- Carries a toy's solar panel above the roof and lets it tip and turn by hand.
- Datum: the centre about which the panel swings, on the post's upright axis.
- The panel's frame has a seat of 8.5 mm spherical diameter on top and four springy fingers that close to 8.3 mm. Their tips end 2.1 mm below the centre, 4.35 mm from the axis. The frame tips up to 33.5 degrees.
- The roof has a round seat 4.8 mm wide. Its floor is 10.3 mm below the datum, and its lead-in ends 7.45 mm below. The lowest 2.1 mm has a flat 2.0 mm from the axis.
- A 2 x 6 tapping screw comes up through the 1.2 mm floor. Opposite the flat, the floor has a pit 1.4 mm wide and 0.4 deep, 1.55 mm off the axis.
- Load: 20 N sideways at the centre.
- Yearly need: 100,000.

The fingers set the ball at 8.5 mm, so they stay 0.2 mm open and grip by friction. The stem is a compromise. At full tip, the fingers' ends swing in to about 2.5 mm from the axis, and a stem of 4.6 to 4.8 mm just clears them. It also has to bear 20 N x 7.45 mm = 149 N mm. With the screw hole in it, the 4.6 mm section sees 16 MPa; a 3.5 mm stem would see 37 MPa, too near the limit of ABS.

A flat on the foot stops the post from turning when the panel is swivelled, and the screw pulls it down.

It is moulded in ABS, parted on the ball's equator, with a core pin from each end. The upper pin leaves a 3 mm hole down into the ball, which would otherwise sink as it cools. The gate is under the foot, where its stub drops into the roof's pit and the ball stays smooth.

The part in CadQuery (millimetres):

```python
"""Ball post."""

import math
import cadquery as cq

DRAFT = 1
LEAD_IN = 0.3
SCREW_LONG = 6
PILOT_D = 1.6
BALL_Z = 47.3
BALL_D = 8.5
POST_D = 4.6
POST_FOOT_Z = 37
POST_SEAT, POST_FLAT, POST_FLAT_H, BALL_CORE_D, BALL_CORE_DOWN = 3, 1.9, 2.2, 3, 1.5


def tan(degrees):
    return math.tan(math.radians(degrees))


def turned(*points):
    """A profile (radius, z) revolved about z."""
    return cq.Workplane("XZ").polyline(points).close().revolve(360, (0, 0), (0, 1))


def hole(d, mouth, floor):
    """A round hole from its mouth to its floor, with a lead-in."""
    lead = math.copysign(LEAD_IN, floor - mouth)
    return turned((0, mouth), (d / 2 + LEAD_IN, mouth), (d / 2, mouth + lead), (d / 2, floor), (0, floor))


def make_ball_post():
    """Origin at the centre of the ball."""
    foot = POST_FOOT_Z - BALL_Z
    post = turned(
        (0, foot),
        (POST_D / 2 - LEAD_IN, foot),
        (POST_D / 2, foot + LEAD_IN),
        (POST_D / 2, foot + POST_SEAT),
        (POST_D / 2 + 0.1, 0),
        (0, 0),
    )
    ball = cq.Workplane("XY").sphere(BALL_D / 2)
    flat = (
        cq.Workplane("XY", origin=(POST_FLAT, 0, foot))
        .box(POST_D - POST_FLAT, 2 * POST_D, POST_FLAT_H, centered=(False, True, False))
    )
    core_floor_r = BALL_CORE_D / 2 - (BALL_D / 2 + BALL_CORE_DOWN) * tan(DRAFT)
    core = turned(
        (0, BALL_D / 2),
        (BALL_CORE_D / 2, BALL_D / 2),
        (core_floor_r, -BALL_CORE_DOWN),
        (0, -BALL_CORE_DOWN),
    )
    return (
        post.union(ball)
        .cut(flat)
        .cut(core)  # cored against sink
        .cut(hole(PILOT_D, foot, foot + SCREW_LONG + 1))
    )


result = make_ball_post()
```
